A piezo stack must stay in compression. This screw sets that force and then stays in place as the stack's front seat.
- It runs in an M2.5 × 0.2 hole through a wall 3 mm thick and is turned from the front.
- Behind the wall is a hardened pad. The pad's face is 0.7 mm from the wall and has a 90 degree cup, 1.7 mm across at its mouth.
- Wall and pad tilt against each other by about 4 mrad in each stroke, and the screw must let them.
- The force is set to 110 N, which takes about 48 µm of advance; it peaks at 210 N.
- Nothing may stand out of the wall's front face.
- Dry air, -20 to 80 °C, greased contact. 500 a year.

The pad must rock under load, so the screw ends in a half ball of 1 mm radius. In a 90 degree cup it touches on a circle 1.41 mm across, safely inside the 1.7 mm mouth.

It is turned from 420 stainless, with ball and thread cut in one chucking so that they run true to each other. It is then hardened and polished for the ball contact.

The threaded part is 2.6 mm long and the whole screw 3.6 mm. With the ball seated, the front end lies 0.5 mm below the wall's face. At 0.2 mm pitch the setting takes 86 degrees of turn, which a hand can divide finely. A 1.3 mm hexagon socket, as deep as it is wide, takes the key without a head.

The model, in build123d:

```python
"""Preload screw."""

from math import radians, tan
from build123d import *

REARWARD = (1, 0, 0)
drill_point = 140
edge = 0.2  # broken edges
preload_thread = 2.5
preload_len = 2.6
preload_key = 1.3
front_ball_r = 1
preload_outline = [
    (0, preload_thread - 2 * edge), (edge, preload_thread), (preload_len - edge, preload_thread), (preload_len, 2 * front_ball_r)]


def turn(outline, mode=Mode.ADD):
    """Revolves an outline about the x axis."""
    with BuildSketch(mode=Mode.PRIVATE) as half:
        Polygon((outline[-1][0], 0), *[(x, d / 2) for x, d in reversed(outline)], (outline[0][0], 0), align=None)
    revolve(half.sketch, Axis.X, mode=mode)


def hole(at, way, d, depth, point=180):
    """A hole of full diameter to its depth, ending flat or in the drill's point."""
    plane = Plane(at, z_dir=way)
    with BuildSketch(Plane(at, x_dir=way, z_dir=plane.x_dir), mode=Mode.PRIVATE) as half:
        Polygon((0, 0), (depth + d / 2 / tan(radians(point / 2)), 0), (depth, d / 2), (0, d / 2), align=None)
    revolve(half.sketch, Axis(at, way), mode=Mode.SUBTRACT)


def ball_end(x, r):
    """Half a ball about x on the axis, facing rearward."""
    with Locations(Plane.YZ.offset(x)):
        Sphere(r, arc_size1=0, align=None)


def hex_socket(key):
    """A socket from x = 0, as deep as it is wide, over its drilled hole."""
    hole((0, 0, 0), REARWARD, key, key + 2 * edge, drill_point)
    with BuildSketch(Plane.YZ, mode=Mode.PRIVATE) as hexagon:
        RegularPolygon(key / 2, 6, major_radius=False)
    extrude(hexagon.sketch, key, mode=Mode.SUBTRACT)


with BuildPart() as screw:
    turn(preload_outline)
    ball_end(preload_len, front_ball_r)
    hex_socket(preload_key)

result = screw.part
```
